- A quadcopter stands on four of these, one under each arm, so 60,000 are needed a year.
- Datum: x outward along the arm from the craft's centre, z up from the ground, in mm.
- The arm's flat underside is at z = 110. It is 7 thick and at least 13 wide here. Bolts stand 7 below it at x = 145 and 157, 14.1 to one side.
- The arm has 4.2 mm through holes at x = 133 and 168 to locate the leg.
- The arm has no other holes for the leg. Three motor leads lie along its top.
- Free room along the arm: x = 102 to 215.
- Load on the foot: 13 N standing, about 70 N in a hard landing, which it should cushion.
- Grass, grit and sun; up to 40 °C.

A leg that cushions has to bend, so I make it from two curved arcs, 4 mm thick and 10 mm wide, joined by a sole. The outer arc stands nearly over the foot and the inner one leans far inward, so I let the outer arc take the whole of a 70 N landing: its 28 mm bow gives at most 70 x 28 / 26.7 = 73 MPa. Nylon with 30% glass breaks at about 100 MPa when damp and warm, so it bears that with a margin of about 1.4. Sideways dragging is still to be tested.

The window between the arcs lets three cable ties pass round the arm and a 3 mm bar under it, so the arm needs no screw holes. The top is a flat seat, narrower than the arm. Two 4 mm pegs, 6 mm high, enter the arm's holes and stop short of its top.

It is injection moulded lying flat and parted on its middle plane, with 1° of draft each way. A slide forms the seat and pegs, so the seat is flat and has no draft. The corners of the window are rounded, and a 20 mm radius leads the inner arc into the sole.

The part in FreeCAD (millimetres):

```python
"""Leg. Lies flat as it is moulded: x along the arm, y up."""

import math
import FreeCAD as App
import Part
from FreeCAD import Vector

LEG_H = 110
DRAFT, SEAT_DRAFT = 1, 0.6  # degrees; the smaller on the pegs
LEAD_IN = 0.6
PEG_X = (133, 168)
LEG_W, LEG_T, LEG_BAR = 10, 4, 3  # width; thickness of the two arcs and the sole; of the bar under the arm
LEG_BOW = [Vector(112, LEG_H, 0), Vector(122, 55, 0), Vector(156, 0, 0)]  # the inner arc, down to the sole
LEG_STRUT = [Vector(177.5, 3, 0), Vector(158, 55, 0), Vector(196, LEG_H, 0)]  # the outer arc, up from the toe
LEG_R, HEEL_R = 1.2, 20  # in the window's corners and round the toe; where the inner arc runs into the sole
PEG_D, PEG_H = 4, 6


def lean(depth, angle=DRAFT):
    return depth * math.tan(math.radians(angle))


def left(centre, radius, y):
    """The point at height y on the left side of a circle."""
    return Vector(centre.x - math.sqrt(radius**2 - (y - centre.y) ** 2), y, 0)


def toward(centre, point, radius):
    """The point of a circle that lies in the direction of another point."""
    return centre + (point - centre).normalize() * radius


def outline(steps, z):
    """Closed wire; each step is a point and the centre of the arc to the next one, None for a line."""
    edges = []
    for (start, centre), (end, _) in zip(steps, steps[1:] + steps[:1]):
        if centre is None:
            edges.append(Part.LineSegment(start, end).toShape())
        else:
            middle = toward(centre, (start + end) * 0.5, start.distanceToPoint(centre))
            edges.append(Part.Arc(start, middle, end).toShape())
    wire = Part.Wire(edges)
    wire.translate(Vector(0, 0, z))
    return wire


bow, strut = Part.Circle(*LEG_BOW), Part.Circle(*LEG_STRUT)
bow_c, bow_r = bow.Center, bow.Radius
strut_c, strut_r = strut.Center, strut.Radius
toe, end_x, height = LEG_STRUT[0], LEG_STRUT[-1].x, LEG_H + 1  # the seat is cut flat from a bar that stands a little higher

# centres of the rounded corners
heel = left(bow_c, bow_r - HEEL_R, HEEL_R)  # shared by the profile and the window
toe_low = Vector(toe.x - LEG_R, LEG_R, 0)
toe_high = Vector(toe_low.x, strut_c.y - math.sqrt((strut_r + LEG_R) ** 2 - (toe_low.x - strut_c.x) ** 2), 0)
window_toe = left(strut_c, strut_r + LEG_T + LEG_R, LEG_T + LEG_R)
window_nose = left(strut_c, strut_r + LEG_T + LEG_R, LEG_H - LEG_BAR - LEG_R)
window_back = left(bow_c, bow_r - LEG_T - LEG_R, LEG_H - LEG_BAR - LEG_R)


def window(inset, z):
    inner, outer = bow_r - LEG_T + inset, strut_r + LEG_T - inset
    low, high = LEG_T - inset, LEG_H - LEG_BAR + inset
    return outline([
        (Vector(heel.x, low, 0), None),
        (Vector(window_toe.x, low, 0), window_toe),
        (toward(strut_c, window_toe, outer), strut_c),
        (toward(strut_c, window_nose, outer), window_nose),
        (Vector(window_nose.x, high, 0), None),
        (Vector(window_back.x, high, 0), window_back),
        (toward(bow_c, window_back, inner), bow_c),
        (toward(bow_c, heel, inner), heel),
    ], z)


def profile(inset, z):
    inner, outer = bow_r - inset, strut_r + inset
    nose = LEG_H - LEG_BAR / 2 + inset
    return outline([
        (Vector(heel.x, inset, 0), None),
        (Vector(toe_low.x, inset, 0), toe_low),
        (Vector(toe.x - inset, toe_low.y, 0), None),
        (Vector(toe.x - inset, toe_high.y, 0), toe_high),
        (toward(strut_c, toe_high, outer), strut_c),
        (left(strut_c, outer, nose), None),  # a blunt nose
        (Vector(end_x - inset, nose, 0), None),
        (Vector(end_x - inset, height - inset, 0), None),
        (left(bow_c, inner, height - inset), bow_c),
        (toward(bow_c, heel, inner), heel),
    ], z)


def drafted(section):
    """Widest in the middle of the leg, drafted to both sides."""
    half = LEG_W / 2
    return Part.makeLoft([section(lean(half), -half), section(0, 0), section(lean(half), half)], True, True)


leg = drafted(profile).cut(drafted(window))
leg = leg.cut(Part.makeBox(2 * end_x, LEG_W, 2 * LEG_W, Vector(0, LEG_H, -LEG_W)))
for x in PEG_X:
    leg = leg.fuse(Part.makeCone(PEG_D / 2, PEG_D / 2 - lean(PEG_H, SEAT_DRAFT), PEG_H,
                                 Vector(x, LEG_H, 0), Vector(0, 1, 0)))
leg = leg.makeChamfer(LEAD_IN, [e for e in leg.Edges if e.CenterOfMass.y > LEG_H + PEG_H - 0.01])

result = leg
Part.show(result)
```
